- Job: cover the live brass torch socket and welding lug on a robot's wire feeder, so that nobody touches them.
- Datum: the feeder's flat front, where the socket's axis leaves it. Z points forward, Y up, and X completes a right-handed set.
- An insulating bush, Ø33.6, stands out to Z 3.8.
- Socket head: 32 mm square, Z 4 to 26. A Ø30 hose continues forward from it.
- Lug: a 4 mm palm under the head, reaching X 11. Its screw, at X 0, Z 15, reaches down to Y -32. Its Ø18 barrel stands at X -19, Z 15 and ends at Y -43; the Ø18 lead runs on downward.
- Gas nipple: insulating M8 stem entering the head along X at Y 0, Z 15, so that the brass outside isn't live. Its hexagon, 14 across, stops at X -19.5.
- The lug is bolted on first; the nipple can go in last.
- Surroundings: welding shop, dust and spatter.
- 300 a year.

The boot must enclose a square head with a lug hanging off one corner, yet go on after the lead is bolted. I make it as one box with a side pocket, sintered from PA12 and dyed black. A mould for this lopsided shape would not pay at 300 a year.

The box's walls are 2.5 mm. Inside, the box is 34 mm wide at the head, 1 mm clear on each side, and it ends 0.3 mm off the feeder's front. The pocket reaches down to Y -48, which leaves 2.5 mm under the lug's barrel.

A 19.5 mm slot in the floor is open at the back, so the boot slides on from the front past the fixed lead. A sleeve, 31 mm in bore and 16 mm long, closes round the hose.

Behind the lead the slot stays open: 19.5 mm wide, and 6 mm from the lead to the feeder's front. The live barrel ends only 5 mm above the floor's underside, so a fingertip can reach it if it is bare, and the boot alone doesn't guard it there. I therefore ask the welding lead's designer for a heat-shrink sleeve, 38 mm long when shrunk. It goes onto the lead before the lug is crimped on, and is then shrunk over the whole barrel, 23 mm, and 15 mm of the lead. At 0.5 mm thick or less it makes Ø19 at most, and still passes the slot.

No extra screw is needed. The nipple's stem passes a Ø8.4 hole in the side wall, and its hexagon bears on the outside at X -19.5, which holds the boot on.

CAD program (build123d, mm):

```python
"""Socket boot. Covers the torch socket's head and the welding lead's lug, and closes against the feeder's front, which lies at z = 28 here: the origin is 28 mm behind the datum, on the socket's axis."""

import math
from build123d import *

ELBOW_OFFSET = 200
BASE = Location()
AHEAD = (1, 0, 0)
BACK = (-1, 0, 0)
FAR = (0, 1, 0)
NEAR = (0, -1, 0)
DOWN = (0, 0, -1)


def at(point, way, turn=0):
    """A place whose z points along way, turned about it."""
    return Plane(point, x_dir=FAR if way in (AHEAD, BACK) else AHEAD, z_dir=way).location * Rot(0, 0, turn)


def rounds(points):
    """The corner circles (x, y, r) of a polygon (x, y, corner radius) that runs anticlockwise; r is negative in a hollow corner."""
    circles = []
    for before, (x, y, r), after in zip([points[-1], *points], points, [*points[1:], points[0]]):
        p = Vector(x, y)
        u, v = (Vector(*before[:2]) - p).normalized(), (Vector(*after[:2]) - p).normalized()
        centre = p + (u + v) * (r / abs(u.cross(v).Z))
        circles.append((centre.X, centre.Y, r if v.cross(u).Z > 0 else -r))
    return circles


def outline(circles, inset=0.0, z=0.0):
    """Arcs of the circles (x, y, r), joined by their tangents."""
    circles = [(x, y, r - inset) for x, y, r in circles]
    normals = [math.atan2(b[1] - a[1], b[0] - a[0]) - math.acos((a[2] - b[2]) / math.dist(a[:2], b[:2])) for a, b in zip(circles, circles[1:] + circles[:1])]
    on = lambda c, t: Vector(c[0] + c[2] * math.cos(t), c[1] + c[2] * math.sin(t), z)
    edges = []
    for k, c in enumerate(circles):
        start, end = normals[k - 1], normals[k]
        sweep = (end - start) % math.tau - math.tau * (c[2] < 0)
        edges += [Edge.make_three_point_arc(on(c, start), on(c, start + sweep / 2), on(c, end)), Edge.make_line(on(c, end), on(circles[(k + 1) % len(circles)], end))]
    return Wire(edges)


def layers(place, circles, *levels):
    """A body through one outline at several levels (z, inset)."""
    return Solid.make_loft([outline(circles, inset, z) for z, inset in levels], ruled=True).moved(place)


def rod(place, d, z0, z1):
    return Solid.make_cylinder(d / 2, z1 - z0).moved(place * Pos(0, 0, z0))


def slot(x, y, dx, dy, d):
    return [(x - dx, y - dy, d / 2), (x + dx, y + dy, d / 2)]


class Sizes(dict):
    __getattr__ = dict.__getitem__


WELDING_LEAD = 18
FEEDER = Sizes(back=-328, front=-122, floor=98, top=296, near=-122, wall=-22, far=32, corner=10, skin=1.5, chassis=3, lip=40)
TORCH_SOCKET = Sizes(place=at((-150, 0, ELBOW_OFFSET), AHEAD), d=30, head=32, neck=32, length=54)
SOCKET_BOLT = at((-107, 0, ELBOW_OFFSET - 16), DOWN)
LUG = Sizes(palm=4, width=22, offset=19, length=27, bore=13.5)
BOOT = Sizes(wall=2.5, front=-92, sleeve=(37, -76), outline=rounds([(-31.5, -48, 5), (14.5, -48, 5), (14.5, -25, 3), (19.5, -19.5, 5), (19.5, 19.5, 5), (-19.5, 19.5, 5), (-19.5, -9, 2), (-31.5, -12.5, 4)]))

b, x = BOOT, TORCH_SOCKET.place.position.X
back, front, lug = FEEDER.front + 0.3 - x, b.front - x, SOCKET_BOLT.position.X - x
with BuildPart() as boot:
    add([layers(BASE, b.outline, (back, 0), (front - 1, 0), (front, 1)), rod(BASE, b.sleeve[0], front, b.sleeve[1] - x)])
    add([layers(BASE, b.outline, (back - 1, b.wall), (front - b.wall, b.wall)), rod(BASE, 31, back, b.sleeve[1] - x)], mode=Mode.SUBTRACT)
    add(layers(at((-LUG.offset, -40, lug), NEAR), slot(0, -15, 0, 15, WELDING_LEAD + 1.5), (0, 0), (10, 0)), mode=Mode.SUBTRACT)  # the lead's way in, with a heat-shrink sleeve of 19 at most on it
    add(rod(at((-10, 0, lug), BACK), 8.4, 0, 15), mode=Mode.SUBTRACT)  # the gas nipple passes here, and holds the boot on

result = boot.part
```
